We need the moving valve member for a flat-faced coolant coupling. Shut, its face lies flush with the body's tip, the datum for all depths here. It carries a 2.3 × 0.8 mm O-ring that seals in a 3.73 mm mouth, straight to 2.07 mm deep. A 1 mm radius then blends it into a 15° cone, whose sharp corner would lie at 2.2 mm. The cone reaches 4.3 mm at 3.26 mm, where a 45° stop begins and opens to 5.3 mm. From 4.8 mm back there is a plain 5.2 mm chamber.

A spring, 4.9 mm outside and 3.7 mm inside, bears on the rear end at 14.5 mm, with 5.6 N shut and 13.4 N open. A stem pushes the face 7.1 mm inward. Water-glycol at 2.1 l/min must then pass from around the head to the spring's inside, through at least 8 mm² everywhere. Shut, the member holds 10.3 bar. Yearly need: 50,000.

Coolant has to get from outside the head to inside the spring, so the tail is hollow, with a 3.6 mm bore of 10.2 mm², and two windows feed it. They are 3.2 mm wide and milled in one cut straight through. The rest is turned from 316 stainless bar, with face, groove, stop and guide in one chucking so that they run true.

The groove's 2.48 mm root squeezes the O-ring by 20%, and its lips are rounded so they don't cut it. The head is 3.58 mm across. With 0.05 mm of play over an 8 mm guide, the face can stray 0.065 mm sideways, less than the head's 0.075 mm gap. A 45° shoulder meets the stop.

The struts between the windows are 5 mm across, below the guide's 5.15 mm, so no window edge rubs. At their thinnest, just behind the head, they total about 1.7 mm² and carry 13.4 N at 8 MPa.

The part in CadQuery (millimetres):

```python
"""Poppet."""

from math import radians, tan
import cadquery as cq

MOUTH_D = 3.73
MOUTH_L = 2.2
CHAMBER_D = 5.2
PASSAGE_D = 3.6
ENTRY_D = 4.3
ENTRY_ANGLE = 15
HEAD_PLAY = 0.15  # the head stays clear of the mouth: only guide and seal touch
POPPET_L = 14.5
SEAL_GROOVE_D, SEAL_GROOVE_W, SEAL_GROOVE_AT = 2.48, 1.1, 0.6  # the mouth squeezes the stretched seal by 20%
WINDOW_W, WINDOW_L = 3.2, 4
STRUT_D, GUIDE_AT = 5, 6.4  # the struts stand back from the guide, so no window's edge rubs
PLAY = 0.05  # sliding fits, on the diameter
BREAK = 0.1
CORNER_R = 0.4
ENTRY_END_AT = MOUTH_L + (ENTRY_D - MOUTH_D) / 2 / tan(radians(ENTRY_ANGLE))
HEAD_D = MOUTH_D - HEAD_PLAY
GUIDE_D = CHAMBER_D - PLAY
SEAL_GROOVE_END_AT = SEAL_GROOVE_AT + SEAL_GROOVE_W
WINDOW_AT = MOUTH_L + WINDOW_L / 2


def stop_at(d):
    """How far behind the tip the valve's 45 degree stop has the diameter d."""
    return ENTRY_END_AT + (d - ENTRY_D) / 2


def half_section(*corners):
    """A half section to revolve about Z, from (diameter, depth)."""
    return cq.Workplane("XZ").polyline([(d / 2, -depth) for d, depth in corners]).close()


poppet = half_section(
    (0, 0),
    (HEAD_D, 0),
    (HEAD_D, SEAL_GROOVE_AT),  # O-ring groove with rounded lips
    (SEAL_GROOVE_D, SEAL_GROOVE_AT),
    (SEAL_GROOVE_D, SEAL_GROOVE_END_AT),
    (HEAD_D, SEAL_GROOVE_END_AT),
    (HEAD_D, stop_at(HEAD_D)),  # stop, struts and guide
    (STRUT_D, stop_at(STRUT_D)),
    (STRUT_D, GUIDE_AT - BREAK),
    (GUIDE_D, GUIDE_AT),
    (GUIDE_D, POPPET_L - BREAK),
    (GUIDE_D - 2 * BREAK, POPPET_L),
    (0, POPPET_L),
).revolve(360, (0, 0, 0), (0, 1, 0))
poppet = (
    poppet.edges("%CIRCLE")
    .filter(lambda e: abs(e.Center().z + stop_at(HEAD_D)) < 0.01)
    .fillet(CORNER_R)
)
poppet = (
    poppet.edges("%CIRCLE")
    .filter(lambda e: e.Center().z > -SEAL_GROOVE_END_AT - 0.01)
    .fillet(BREAK)
)

# hollow tail
poppet = poppet.faces("<Z").workplane(origin=(0, 0, 0)).hole(PASSAGE_D, POPPET_L - WINDOW_AT)

# two windows between two struts
windows = (
    cq.Workplane("XZ")
    .center(0, -WINDOW_AT)
    .slot2D(WINDOW_L, WINDOW_W, 90)
    .extrude(GUIDE_D, both=True)
)

result = poppet.cut(windows)
```
